Two copper charging contacts in a robot's aluminium front panel carry 60 A at 58.4 V, and this part holds them and keeps them apart from the panel while a charger pushes on them with 100 N in all; 120 a year. From the point midway between them, on the panel's inner face, the contacts are 64 x 20 with centres at x ±42 and M5 threads 20 either side of each centre, reached from behind. The panel's opening is 156 x 28 with countersunk M5 holes at x ±94, and on the back of each contact an angled cable lug, 11 wide and spanning x 31.5 to 54, is held by an M6 screw and must touch the copper itself.

The part must insulate, take threads and stay stiff, so I use 10 mm acetal sheet, laser-cut. No tool is needed for 120 a year.

At 210 x 34 it overlaps the opening by 3 mm above and below and by 27 at each end, where the panel's screws enter tapped M5 holes. Ten millimetres of thread, twice the screw's diameter, suits a plastic. Four clear holes of 5.5 let screws from behind pull the contacts against the block.

Two windows of 26 x 15 let the lugs lie on the copper. The force that clamps lug to contact then never passes through plastic, which could creep and loosen the joint. The windows also make the weakest section: 50 N at each contact, 52 mm from the panel's screw, gives 2.6 N m on a section 19 wide and 10 thick, or about 8 MPa. Acetal takes that easily.

CAD program (OpenSCAD, mm):

```openscad
// Contact block.

$fn = 96;

CLEAR_5 = 5.5;  // clearance hole; a hole at a thread's own size is tapped
SIDES = [1, -1];  // left, right
ENDS = [1, -1];  // the two screws of a contact, either side of its centre along x
CONTACT_Y = 42;
CONTACT_SCREWS = 20;
BLOCK_SIZE = [210, 34];
BLOCK_SCREWS = 94;
BLOCK_THICKNESS = 10;


module holes(points, d) {
    for (p = points)
        translate(p) circle(d = d);
}

module rounded_rectangle(size, r) {
    offset(r = r)
        square([size[0] - 2 * r, size[1] - 2 * r], center = true);
}

module insulator() {
    translate([0, 0, -BLOCK_THICKNESS])
        linear_extrude(height = BLOCK_THICKNESS)
            difference() {
                rounded_rectangle(BLOCK_SIZE, 4);
                holes([for (side = SIDES) [side * BLOCK_SCREWS, 0]], 5);
                holes([for (end = ENDS, side = SIDES) [side * CONTACT_Y + end * CONTACT_SCREWS, 0]], CLEAR_5);
                for (side = SIDES)  // the lugs lie on the copper itself
                    translate([side * (CONTACT_Y + 1), 0])
                        rounded_rectangle([26, 15], 3);
            }
}

insulator();
```
